An air propeller's motor stands on a tubular post at a survey boat's stern. Below deck, the post's foot has to be held to a bulkhead, and the motor's lead has to turn from the post towards the bow.

Datum: the post's axis; heights from the keels.

- Post: 18 mm outside, 15 mm inside, foot at z 166.
- The bulkhead's aft face is 25 mm ahead of the axis. It is 6 mm thick, with 4.5 mm holes at y ±16, z 196 and at y 0, z 178. The last one's M4 screw also locks into the post's front wall.
- A conduit, 13 mm outside and 10 mm inside, leaves forward at z 145.5.
- The lead is 5.5 mm thick and is pulled through with its contacts on.
- Thrust: 15 N either way at z 383. Lifting the stern pulls up with 75 N.
- Free height: z 128 to 211.
- 120 a year.

A curved duct inside a bracket can't be drilled, and 120 a year don't pay for a mould, so the socket is printed in ASA. It is printed upright, which keeps the post's seat round.

The seat is 18.3 mm wide and 40 mm deep, with nearly 5 mm of wall. Thrust bends the post by 15 N × 177 mm = 2.7 N m at the seat's mouth. A flange 46 mm wide, 10 mm thick and 72 mm high passes that to the bulkhead. Even if the lock screw alone held it, 28 mm below the top edge, it would see only about 95 N.

All three screws enter heat-set inserts. Under the post, a funnel leads into a 10 mm duct that turns forward on a 20.5 mm radius and meets the conduit in a seat 6 mm deep.

The part in CadQuery (millimetres):

```python
"""Post socket. Bolted to the aft bulkhead, it takes the post's foot and the thrust's moment; a swept duct turns the motor lead forward into its conduit"""

import cadquery as cq

HULL_WALL = 2.5
ROOF_Z = 135
BULKHEAD_X = (288, 894)
BULKHEAD_T = 6
FRAME_X = 925
TUBE_SEAT_D = 18.3
ELBOW_BORE = 14
POST_FOOT_Z = 166
SOCKET_Z = (134, 206)
SOCKET_D = 28
SOCKET_FLANGE = (10, 46)
CONDUIT_D = 13
CONDUIT_BORE = 10
CONDUIT_SEAT = 6
SOCKET_SCREWS, POST_LOCK_Z = ((-16, 196), (16, 196)), 178
FLOOR_Z = ROOF_Z + HULL_WALL
CHASSIS_T = 1.5
CHASSIS_TOP = FLOOR_Z + CHASSIS_T
DUCT_Z = CHASSIS_TOP + CONDUIT_D / 2
INSERT_D = 5
LEAD_IN = 0.8


def turned(profile):
    """The section of a solid of revolution through (radius, z) points that start and end off the axis."""
    return cq.Workplane("XZ").polyline([(0, profile[0][1]), *profile, (0, profile[-1][1])]).close()


reach, (low, high), (flange_t, flange_w) = FRAME_X - BULKHEAD_X[1] - BULKHEAD_T, SOCKET_Z, SOCKET_FLANGE
socket = (
    cq.Workplane("XY", origin=(0, 0, low))
    .moveTo(0, -SOCKET_D / 2)
    .threePointArc((SOCKET_D / 2, 0), (0, SOCKET_D / 2))
    .lineTo(flange_t - reach, SOCKET_D / 2)
    .lineTo(flange_t - reach, flange_w / 2)
    .lineTo(-reach, flange_w / 2)
    .lineTo(-reach, -flange_w / 2)
    .lineTo(flange_t - reach, -flange_w / 2)
    .lineTo(flange_t - reach, -SOCKET_D / 2)
    .close()
    .extrude(high - low)
)

bore, seat = ELBOW_BORE / 2, TUBE_SEAT_D / 2
post_seat = turned([(CONDUIT_BORE / 2 - 2, POST_FOOT_Z - 5), (bore + 1, POST_FOOT_Z), (seat, POST_FOOT_Z), (seat, high - LEAD_IN), (seat + LEAD_IN, high)]).revolve(360, (0, 0, 0), (0, 1, 0))
duct = (
    cq.Workplane("XY", origin=(0, 0, POST_FOOT_Z))
    .circle(CONDUIT_BORE / 2)
    .revolve(90, (DUCT_Z - POST_FOOT_Z, 0, 0), (DUCT_Z - POST_FOOT_Z, 1, 0))
)

back = cq.Workplane("YZ", origin=(-reach, 0, 0))
conduit_seat = back.pushPoints([(0, DUCT_Z)]).circle((CONDUIT_D + 0.3) / 2).extrude(CONDUIT_SEAT)
screws = back.pushPoints(SOCKET_SCREWS).circle(INSERT_D / 2).extrude(flange_t)
post_lock = back.pushPoints([(0, POST_LOCK_Z)]).circle(INSERT_D / 2).extrude(reach)

result = socket.cut(post_seat).cut(duct).cut(conduit_seat).cut(screws).cut(post_lock)
```
